Where a robot's left shoulder tube leaves the body shell, a trim must close the view into the gap; this is its rear half. The tube is 84 mm across and ends 248 mm from the robot's middle plane. The shell's side stands 223 mm out at the tube's axis, 221 mm at 53 mm above and 207 mm at 83 mm below, and falls to about 216 mm at 60 mm behind the axis. It has an 86 mm opening and splits in the upright plane through that axis; its rear half is pulled off backward with the trim on it. With the arm hanging straight, its cover comes within 255 mm of the middle plane. The arm also swings up to 10° inward, about an axis that crosses the tube's 312 mm out, and turns about the tube's axis like that; its cover then comes within about 245 mm at 60 mm from the tube's axis, and 240 mm at 80 mm. There is no load but running jolts and rain, and 100 are needed a year.

Because the shell comes off backward past a fixed tube, the ring is split with it and ends 0.3 mm short of the seam plane. Its inner edge follows the shell's double curve, 0.2 mm off for foam tape. A printed PA12 part gets that curve for nothing, and a hundred a year don't pay for a tool.

The ring is 120 mm across and reaches 242.5 mm from the middle plane, 12.5 mm short of the arm's cover when the arm hangs straight. With the arm swung fully inward, about 2 mm are left at the ring's edge and at the top of the lobe's slant. Its rim is 2 mm thick. The 6 mm end wall has an 85.5 mm hole, which leaves 0.75 mm round the tube.

A 64 mm lobe hangs below, centred 72 mm under the axis, with an end face that slants back towards the shell. Its hollow stops 20 mm short of the ring's face, so about 3 mm stay under the slant at its thinnest point.

The model, in build123d:

```python
"""Left back shoulder ring, built as the right one and mirrored.

X points to the robot's right, Y forward and Z up. The origin lies in the robot's middle plane, 462 mm below the tube's axis.
"""

import functools
import math
from build123d import *

X = Vector(1, 0, 0)
Y = Vector(0, 1, 0)


def both(*sizes):
    return [s * size for size in sizes for s in (-1, 1)]


SHOULDER_X = 312
SHOULDER_Z = 462
WALL = 2  # covers
TORSO = [  # z, half width, back, front, half width of the flat back and of the flat front
    (124, 136, -105, 100, 96, 50), (145, 145, -105, 100, 108, 52), (196, 154, -105, 100, 118, 56), (270, 171, -105, 100, 120, 62), (320, 190, -105, 100, 118, 66),
    (379, 207, -105, 113, 112, 74), (399, 214, -122, 118, 116, 80), (460, 223, -122, 118, 118, 82), (515, 221, -122, 112, 116, 78), (540, 204, -122, 100, 108, 70),
    (558, 178, -116, 86, 92, 60), (572, 146, -104, 72, 74, 46), (584, 116, -90, 60, 58, 34), (606, 88, -70, 46, 42, 24)]
TORSO_FULLNESS, TORSO_DRAFT = 0.72, 3  # draft at the seam
SEAM = 0.3  # each shell's edge, from the seam plane
SHOULDER_PITCH_X = 242
SHOULDER_TUBE_D = 84
SHOULDER_RING, SHOULDER_LOBE = 120, (64, 72)  # lobe: diameter, drop
FOOTED = (Align.CENTER, Align.CENTER, Align.MIN)
CUT = Mode.SUBTRACT


def at_x(x):
    """Sketch plane with Y across and Z up; it extrudes to the right."""
    return Plane.YZ.offset(x)


def outline(plane, corners):
    """A polygon; a third number rounds that corner."""
    with BuildSketch(plane) as sketch:
        Polygon(*[c[:2] for c in corners], align=None)
        for u, v, radius in (c for c in corners if len(c) > 2):
            fillet(sketch.vertices().sort_by_distance((u, v, 0))[0], radius)
    return sketch.sketch


def rods(points, way, d, length, mode=Mode.ADD):
    with Locations(*[Plane(p, z_dir=way) for p in points]):
        Cylinder(d / 2, length, align=FOOTED, mode=mode)


def holes(points, way, d, depth):
    rods(points, way, d, depth, CUT)


def block(xs, ys, zs, mode=Mode.ADD):
    with Locations(Vector(*(sum(span) / 2 for span in (xs, ys, zs)))):
        Box(*(abs(b - a) for a, b in (xs, ys, zs)), mode=mode)


def section(z, x0, x1, y0, y1, fullness, flat0, flat1, mid, draft=0):
    """A closed curve at height z. Fullness 0.55 is an ellipse, 1 nearly a rectangle; back and front may have a flat of that half width."""
    x, half, edges = (x0 + x1) / 2, (x1 - x0) / 2, []
    for s, y, flat in ((1, y1, flat1), (-1, y0, flat0)):
        crown = [(x + s * flat, y, z), (x - s * flat, y, z)] if flat else [(x, y, z)]
        rise, run = Y * 3 * fullness * (y - mid), X * -3 * s * fullness * (half - flat)
        points = [Vector(p) for p in ((x + s * half, mid, z), *crown, (x - s * half, mid, z))]
        edges.append(Edge.make_spline(points, [rise.rotate(Axis.Z, draft), *[run] * len(crown), -rise.rotate(Axis.Z, -draft)], parameters=list(range(len(points))), scale=False))
    return Wire(edges)


def even(rows, step):
    """Rows at even steps, on curves that pass through the given ones and never overshoot them."""
    steps = [math.hypot(b[0] - a[0], max(abs(v - u) for u, v in zip(a[1:5], b[1:5]))) for a, b in zip(rows, rows[1:])]
    rates = [[(v - u) / h for u, v in zip(a, b)] for a, b, h in zip(rows, rows[1:], steps)]
    slopes = [rates[0], *([2 * p * q / (p + q) if p * q > 0 else 0 for p, q in zip(a, b)] for a, b in zip(rates, rates[1:])), rates[-1]]
    out, count = [], max(round(sum(steps) / step), 8)
    for i in range(count + 1):
        s, k = i * sum(steps) / count, 0
        while k < len(steps) - 1 and s > steps[k]:
            s, k = s - steps[k], k + 1
        t, h = s / steps[k], steps[k]
        out.append([(1 + 2 * t) * (1 - t) ** 2 * a + t * (1 - t) ** 2 * h * p + t * t * (3 - 2 * t) * b + t * t * (t - 1) * h * q for a, b, p, q in zip(rows[k], rows[k + 1], slopes[k], slopes[k + 1])])
    return out


def sculpted(rows, wall=0, step=12, plane=Plane.XY):
    """A smooth solid through rows (z, x0, x1, y0, y1, fullness, flat back, flat front, widest y, draft), or the room that lies a wall inside it."""
    rows = even([r if len(r) > 6 else (*r, 0, 0, (r[3] + r[4]) / 2) for r in rows], step)
    sections = []
    for k, row in enumerate(rows):
        a, b = rows[max(k - 1, 0)], rows[min(k + 1, len(rows) - 1)]
        sides = [row[i] + wall * math.hypot(1, (b[i] - a[i]) / (b[0] - a[0])) * (1 if i % 2 else -1) for i in range(1, 5)]
        past = 0.05 * wall * ((k == len(rows) - 1) - (k == 0))
        sections.append(plane * section(row[0] + past, *sides, *row[5:]))
    return Solid.make_loft(sections)


@functools.cache
def torso_body(wall=0):
    return sculpted([(z, -w, w, back, front, TORSO_FULLNESS, a, b, 0, TORSO_DRAFT) for z, w, back, front, a, b in TORSO], wall, 8)


FOAM_TAPE = 0.2


def shell_half(whole, s):
    """What lies on the chest (1) or back (-1) side of the seam, and comes off with that shell."""
    with BuildPart() as half:
        add(whole)
        block(both(SHOULDER_X), (s * SEAM, -s * SHOULDER_X), (0, 2 * SHOULDER_Z), CUT)
    return half.part


@functools.cache
def shoulder_ring():
    tip, (lobe, drop), root = SHOULDER_PITCH_X + 0.5, SHOULDER_LOBE, 180
    with BuildPart() as ring:
        with BuildSketch(at_x(root)):
            with Locations((0, SHOULDER_Z)):
                Circle(SHOULDER_RING / 2)
            with Locations((0, SHOULDER_Z - drop)):
                Circle(lobe / 2)
        extrude(amount=tip - root)
        extrude(outline(Plane.XZ, [(tip, SHOULDER_Z - 55), (tip - 18, SHOULDER_Z - drop - lobe / 2 - 1), (tip + 1, SHOULDER_Z - drop - lobe / 2 - 1), (tip + 1, SHOULDER_Z - 55)]), SHOULDER_RING, both=True, mode=CUT)
        add(torso_body(-FOAM_TAPE), mode=CUT)
        holes([Vector(root, 0, SHOULDER_Z)], X, SHOULDER_RING - 2 * WALL, tip - root - 6)
        holes([Vector(root, 0, SHOULDER_Z - drop)], X, lobe - 2 * WALL, tip - root - 20)
        holes([Vector(root, 0, SHOULDER_Z)], X, SHOULDER_TUBE_D + 1.5, tip - root)
    return ring.part


def make_right_shoulder_ring(s):
    return shell_half(shoulder_ring(), s)


s = -1
piece = make_right_shoulder_ring(s)

with BuildPart() as twin:
    add(piece.mirror(Plane.YZ))

result = twin.part
```
